The lift of our robot is driven by a right-angle gearbox whose shaft points down through a steel deck plate to a belt pulley. We need the mount that carries the gearbox and lets the belt be tensioned.

Origin: the gearbox's axis at mid-travel, on top of the deck plate; x toward the frame's side wall, z up.

- Gearbox: 60 mm round face, pilot 40 x 3, four M5 threads on a 52 mm circle at 45°. Above z 45 its housing reaches from x −65 to 30 and y ±30.
- Deck plate: M6 threads at x −45 and −17, y ±38, reached from above. Its opening lets the shaft travel 7 mm either way in x.
- Side wall: face at x 70, with an M6 thread at y −38, z 26, free for your use.

The tensioned belt pulls the shaft with about 1.2 kN (0.5 kN along −x, away from the side wall, and 1.1 kN along −y), and the setting must not slip. 200 a year.

The mount has to slide, clamp and be pulled, and one folded plate can do all three: 5 mm S235, laser cut and bent once, then zinc plated.

The flat part lies on the deck plate. A 40.3 mm hole locates the gearbox's pilot, which at 3 mm stays within the thickness. The gearbox's four M5 screws are countersunk from below, because the underside has to slide.

Four slots, 6.6 mm wide with 14 mm between end centres, match the shaft's 7 mm of travel each way. The screw heads at y ±38 clear the housing by 3 mm, so a key comes straight down on them. The plate is 92 mm wide to enclose the slots.

The end toward the side wall is folded up 36 mm. A screw through it, at z 26, runs into the wall and draws the plate outward to tension the belt. It stays in and backs up the four clamping screws against the belt's 0.5 kN along x. The 1.1 kN along the wall is left to their friction: tightened to 5 kN each (about 6 N m), at a friction of 0.12, they hold 0.6 kN each. The shaft lies beside their middle, by 38 mm at full outward travel, so the pull also twists the plate, with 42 N m. With its quarter of the pull, the worst-placed screw then has to hold 0.52 kN (0.37 along x and 0.36 along y), even without the tension screw's help. That leaves little to spare, so the 6 N m must be kept to. The upright's outer face is at x 58, which leaves 5 mm to the wall at full travel.

CAD program (CadQuery, mm):

```python
"""Motor plate. Its upright takes the screw that tensions the belt, and backs the four in the slots."""

import cadquery as cq

MOTOR_PLATE = (122, 92, 5)
MOTOR_SLIDE = 14
MOTOR_SLOTS = [(x, y) for x in (-45, -17) for y in (-38, 38)]  # middles of the slots, over the deck plate's M6 threads at mid-travel
DRAW_X, DRAW_Y, DRAW_Z, DRAW_FLANGE = 58, -38, 26, 36  # upright's outer face, then y and z of the screw that draws the plate toward the side wall, then the upright's height
GEARBOX_PILOT = 40
GEARBOX_PCD = 52
CLEAR = {3: 3.4, 4: 4.5, 5: 5.5, 6: 6.6, 8: 9, 10: 11}
SUNK_HEAD = 2.24  # x d

length, width, thickness = MOTOR_PLATE
bend = 2 * thickness  # outer radius

part = (
    cq.Workplane("XZ")
    .moveTo(DRAW_X - length, 0)
    .lineTo(DRAW_X - bend, 0)
    .tangentArcPoint((DRAW_X, bend), relative=False)
    .lineTo(DRAW_X, DRAW_FLANGE)
    .lineTo(DRAW_X - thickness, DRAW_FLANGE)
    .lineTo(DRAW_X - thickness, bend)
    .tangentArcPoint((DRAW_X - bend, thickness), relative=False)
    .lineTo(DRAW_X - length, thickness)
    .close()
    .extrude(width / 2, both=True)
)

# Gearbox pilot, motor slots and gearbox screws, sunk from below
part = (
    part.faces("<Z")
    .workplane(origin=(0, 0, 0))
    .hole(GEARBOX_PILOT + 0.3, thickness)
    .pushPoints(MOTOR_SLOTS)
    .slot2D(MOTOR_SLIDE + CLEAR[6], CLEAR[6])
    .cutBlind(-thickness)
    .polarArray(GEARBOX_PCD / 2, 45, 360, 4)
    .cskHole(CLEAR[5], SUNK_HEAD * 5, 90)
)

# Draw screw through the upright
part = (
    part.faces(">X")
    .workplane(origin=(DRAW_X, DRAW_Y, DRAW_Z))
    .hole(CLEAR[6], thickness)
)

result = part
```
